The tail cone of our survey drone is two thin shells that meet edge to edge in a level plane. Design the piece that lies inside this seam, one on each side, sets both rims in line and carries their bond.

Measure forward from the cone's rear end and outward from its axis. The piece runs from the front face of a 4 mm frame at 522 to a ring whose front end is at 20. On the way it passes a notched ring at 335. The shells' inside narrows from about 80 at the front to 39.8 at the rear.

Between 65 and 153 a tail fitting needs everything inboard of 35 free. At 145 a 4 mm screw, leaning 39° from vertical, crosses the seam and reaches out to 36.

The motor behind twists the cone with up to 3 N m. Temperatures run from -40 to 60 °C. We need 300 a year.

The seam lies in one plane, so a flat strip can follow the whole curve. I laser it from 6 mm plywood: 3 mm of edge for each shell, with a 0.15 glue line, and no tool to pay for at this volume.

3 N m round a cone of 41 radius is a shear flow of 3,000 / (2 x π x 41²) = 0.28 N/mm. On 3 mm of glued edge that is 0.1 MPa.

The strip is 9 wide, so it can be handled and slotted through the frame and ring. Beside the tail fitting it narrows to about 4.5, with its inner edge straight at 35. A round notch, 1.5 deep in that edge, lets the leaning screw pass and still leaves 3 of wood outside it. The rear end stops 0.1 short of the ring, which is pushed home against it.

The model, in build123d:

```python
"""Rear seam rail, right side; turned over, it fits the left. x runs outward from the cone's axis, y forward and z up from the seam. The cone's rear end is at y = -945."""

import functools
import math
from build123d import *

NOSE, CONE_START, CONE_END, CONE_R = 492, -380, -945, 41
ROOT_X, WING_TE = 500, -206  # wing joint; straight trailing edge
SHELL_WALL = {1: 1.2, -1: 1.6}
BOND = 0.15
FUSELAGE = [
    (NOSE, 0, 0, 0, 2.0, 0.5, 0.5),
    (478, 23, 19, 25, 2.0, 0.5, 0.5),
    (440, 52, 45, 58, 2.1, 0.5, 0.5),
    (385, 87, 75, 100, 2.3, 0.55, 0.55),
    (310, 136, 108, 144, 2.7, 0.7, 0.65),
    (230, 191, 129, 175, 3.0, 1.05, 1.0),
    (130, 280, 142, 193, 3.1, 2.5, 2.3),
    (0, 340, 142, 192, 2.9, 4.2, 4.0),
    (-130, 305, 125, 164, 2.6, 3.8, 3.8),
    (-250, 195, 99, 122, 2.4, 1.9, 2.0),
    (-350, 112, 81, 88, 2.2, 1.1, 1.1),
    (-460, 73, 67, 64, 2.1, 0.7, 0.7),
    (-600, 51, 50, 48, 2.0, 0.5, 0.5),
    (-740, CONE_R, CONE_R, CONE_R, 2.0, 0.5, 0.5),
    (-860, CONE_R, CONE_R, CONE_R, 2.0, 0.5, 0.5),
    (CONE_END, CONE_R, CONE_R, CONE_R, 2.0, 0.5, 0.5),
]
RUN_OUT = (-420, -520)  # ahead of the cone the shells are a loft of their own; it closes here, behind the start of the cone, where it is cut off
FAN = [
    (NOSE, RUN_OUT[1], None, None),
    (483, -511, None, None),
    (456, -487, None, None),
    (416, -453, None, None),
    (372, -415, None, None),
    (328, -375, None, None),
    (284, -337, None, None),
    (240, -304, None, 145),
    (195, -275, 226, 184),
    (152, -249, 278, 240),
    (117, -227, 342, 314),
    (95, -211, 418, 402),
    (86, WING_TE, ROOT_X, ROOT_X),
]
WING = [(0, 86, WING_TE, 0), (230, 86, WING_TE, 0), (460, 84, WING_TE, 0), (650, 77, WING_TE, 0), (840, 63, WING_TE, 0), (1010, 37, WING_TE, 0),
        (1155, -3, WING_TE, 0), (1250, -48, -207, 5), (1330, -101, -210, 17), (1378, -143, -212, 29), (1401, -178, -212, 36)]
WING_UP, WING_DOWN = 0.088, 0.035  # depth of the section above and below its chord, as shares of the chord
PLY, THICK_PLY = 3, 4  # birch, varnished
SEAM_RAIL = (9, 6)
PLAY = 0.1  # on each side of a slot or a glued edge
CONE_FRAME_Y = -425
TAIL_SPAR = (12, 10, -800, 0)
BLOCK_T = 16
ARCH_REAR = -880
RAIL_NECK = 35
RING_L = 20


def fair(rows, at):
    """The row whose first value is at, on curves through the rows that never overshoot them."""
    rows = sorted(rows)
    k = min(max(sum(r[0] <= at for r in rows) - 1, 0), len(rows) - 2)
    rate = lambda i, c: (rows[i + 1][c] - rows[i][c]) / (rows[i + 1][0] - rows[i][0])

    def slope(i, c):
        p, q = rate(max(i - 1, 0), c), rate(min(i, len(rows) - 2), c)
        return 2 * p * q / (p + q) if p * q > 0 else 0

    h = rows[k + 1][0] - rows[k][0]
    t = (at - rows[k][0]) / h
    return [(1 + 2 * t) * (1 - t) ** 2 * rows[k][c] + t * (1 - t) ** 2 * h * slope(k, c) + t * t * (3 - 2 * t) * rows[k + 1][c] + t * t * (t - 1) * h * slope(k + 1, c) for c in range(1, len(rows[0]))]


def spaced(u):
    """0 to 1, in the finest steps at the leading edge, where a section turns fastest."""
    return (1 - math.cos(2.8 * u)) / (1 - math.cos(2.8))


def step(value, start, end):
    """A smooth rise from 0 at start to 1 at end."""
    t = min(max((value - start) / (end - start), 0), 1)
    return t * t * (3 - 2 * t)


def aerofoil(t):
    """The NACA four-digit thickness at the share t of the chord, 1 at its deepest."""
    t = min(max(t, 0), 1)
    return max(10 * (0.2969 * t**0.5 - 0.126 * t - 0.3516 * t**2 + 0.2843 * t**3 - 0.1036 * t**4), 0)


def wing_depth(t, side):
    """The cambered wing section above (1) or below (-1) its chord, as a share of the chord."""
    return aerofoil(t) * (WING_UP if side > 0 else WING_DOWN * (1 + (1 - min(max(t, 0), 1)) ** 8))


STATIONS = [(math.sqrt(NOSE - r[0]), *r[1:]) for r in FUSELAGE]  # by the root of the distance, so that the nose comes out round


@functools.cache
def fuselage(y, closed=False):
    half, top, bottom, *rest = fair(STATIONS, math.sqrt(max(NOSE - y, 0)))
    share = math.sqrt(max(1 - max((RUN_OUT[0] - y) / (RUN_OUT[0] - RUN_OUT[1]), 0) ** 2, 0)) if closed else 1
    return half * share, top * share, bottom * share, *rest


FAN_ENDS = [(k, math.sqrt(NOSE - f), math.sqrt(r - RUN_OUT[1]), xf - fuselage(f)[0] if xf else 0, xr - fuselage(r)[0] if xr else 0) for k, (f, r, xf, xr) in enumerate(FAN)]


@functools.cache
def fan(s):
    """Front and rear end of the section s: 0 on the centre line, 1 and -1 at the wing joints."""
    front, rear, *stub = fair(FAN_ENDS, abs(s) * (len(FAN) - 1))
    return [(math.copysign(fuselage(y, True)[0] + more, s), y) for y, more in zip((NOSE - front**2, RUN_OUT[1] + rear**2), stub)]


def body_height(x, y, t, side, closed=False):
    """The fuselage's hump, blended into the wing section at the share t of its chord."""
    half, top, bottom, full, above, below = fuselage(y, closed)
    hump = max(1 - (abs(x) / half) ** full, 0) ** (above if side > 0 else below) if half > 1e-6 else 0
    wing = (WING[0][1] - WING_TE) * wing_depth(t, side) * step(y, CONE_START, WING_TE)
    wing *= 1 + (0.6 if side > 0 else 3) * min(t, 1) ** 16  # the stub's trailing edge closes bluntly
    return hump * (top if side > 0 else bottom) + (1 - hump) * wing


def cone_point(y, u, side):
    half, top, bottom, full, above, below = fuselage(y)
    rise = max(math.sin(math.pi * u), 0)
    return Vector(math.copysign(half * (1 - rise ** (1 / (above if side > 0 else below))) ** (1 / full), u - 0.5), y, side * rise * (top if side > 0 else bottom))


def body_point(s, u, side):
    (x0, y0), (x1, y1) = fan(s)
    t = spaced(u)
    x, y = x0 + (x1 - x0) * t, y0 + (y1 - y0) * t
    return Vector(x, y, side * body_height(x, y, t, side, True) if 0 < u < 1 else 0)


def skin_row(point, s, side, inward, count=24, skirt=2):
    """Points of the section s, inward from the outside of a skin. Skirt more points at each end run on past the rim, as the sheet does on its tool."""

    def at(s, k):
        end = min(max(k, 0), count)
        rim = point(s, end / count, side)
        return rim + (rim - point(s, abs(end - 1) / count, side)) * abs(k - end) if k != end else rim

    return [at(s, k) - (at(s, k + 0.5) - at(s, k - 0.5)).cross(at(s + 0.001, k) - at(s - 0.001, k)).normalized() * side * inward for k in range(-skirt, count + skirt + 1)]


def curve(points):
    return Edge.make_spline(points, parameters=list(range(len(points))))


def band(outer, inner):
    """The section of a skin between two rows of points."""
    return Wire([curve(outer), Edge.make_line(outer[-1], inner[-1]), curve(inner[::-1]), Edge.make_line(inner[0], outer[0])])


def squared(row, axis, value):
    """A row laid flat into the plane where x (0), y (1) or z (2) has that value."""
    return [Vector(*(value if k == axis else v for k, v in enumerate(p))) for p in row]


def between(start, end, count):
    return [start + (end - start) * k / count for k in range(count + 1)]


def shell_rows(side, inward):
    rows = [skin_row(body_point, s + 0.2 * math.sin(math.pi * s), side, inward, 32) for s in between(-1, 1, 44)]
    return [squared(rows[0], 0, -ROOT_X), *rows[1:-1], squared(rows[-1], 0, ROOT_X)]


def cone_rows(side, inward):
    """The thicker lower half lies further out, so that the cone's bore is round; the step outside is filled"""
    more = 0.9 * (SHELL_WALL[side] - SHELL_WALL[1])
    blend = lambda y: step(y, CONE_START - 120, CONE_START)
    rows = [skin_row(cone_point, y, side, 0.1 + 0.9 * inward - more + (0.12 + 0.14 * inward + more) * blend(y), 16, 1) for y in between(CONE_START, CONE_END, 16)]
    return [squared(rows[0], 1, CONE_START), *rows[1:-1], squared(rows[-1], 1, CONE_END)]


@functools.cache
def lofted(rows, side, wall, *more):
    """A skin with its skirt: its outside, and the same wall further in."""
    return Solid.make_loft([band(outer, inner) for outer, inner in zip(rows(side, 0, *more), rows(side, wall, *more))])


@functools.cache
def inside_face(side, ahead):
    return lofted(shell_rows if ahead else cone_rows, side, SHELL_WALL[side]).faces()[2]


def wall_at(y, z, way=(1, 0, 0)):
    """Seen from above: where the inside of a shell lies, going that way from the centre line at y and the height z."""
    hits = inside_face(1 if z > 0 else -1, y > CONE_START).find_intersection_points(Axis((0, y, z), way))
    p = min((p for p, _ in hits if (p - Vector(0, y, z)).dot(Vector(way)) > 0), key=lambda p: (p - Vector(0, y, z)).length)
    return Vector(p.X, p.Y)


def inset(row, by):
    """A row that runs aft along the body's right side, moved toward the inside."""
    return [p + (row[min(k + 1, len(row) - 1)] - row[max(k - 1, 0)]).normalized().cross(Vector(0, 0, by)) for k, p in enumerate(row)]


@functools.cache
def seam_row(front, rear, sides=(1, -1)):
    """The outer edge of a seam rail that lies in the upper shell (1), the lower one (-1) or both."""
    places = [front + (rear - front) * math.sin(a) / math.sin(1.3) for a in between(0, 1.3, 36)]
    return inset([min((wall_at(y, side * SEAM_RAIL[1] / 2) for side in sides), key=lambda p: p.X) for y in places], BOND)


def window(x0, y0, x1, y1, r=10):
    face = Pos((x0 + x1) / 2, (y0 + y1) / 2) * Face.make_rect(abs(x1 - x0), abs(y1 - y0))
    return face.fillet_2d(r, face.vertices()) if r else face


def holes(places, d):
    return [Pos(x, y) * Face(Wire.make_circle(d / 2)) for x, y in places]


def plate(outline, cuts, thickness=PLY, lugs=()):
    """A flat piece about z = 0: its outline and lugs, less what is cut out of it."""
    with BuildPart() as part:
        with BuildSketch():
            add([outline, *lugs])
            for cut in cuts:
                add(cut, mode=Mode.SUBTRACT)
        extrude(amount=thickness / 2, both=True)
    return part.part


REAR_RAIL = (CONE_FRAME_Y + THICK_PLY / 2, CONE_END + RING_L + PLAY)
outer = (row := seam_row(*REAR_RAIL))
inner = inset(row, SEAM_RAIL[0])
cuts = [window(0, ARCH_REAR - PLAY, RAIL_NECK, TAIL_SPAR[2] + BLOCK_T, 0), *holes([(RAIL_NECK - 1.5, TAIL_SPAR[2])], 6)]
thickness = SEAM_RAIL[1]

edges = [Edge.make_spline(outer), Edge.make_line(outer[-1], inner[-1]), Edge.make_spline(inner[::-1]), Edge.make_line(inner[0], outer[0])]

result = plate(Face(Wire(edges)), cuts, thickness)
```
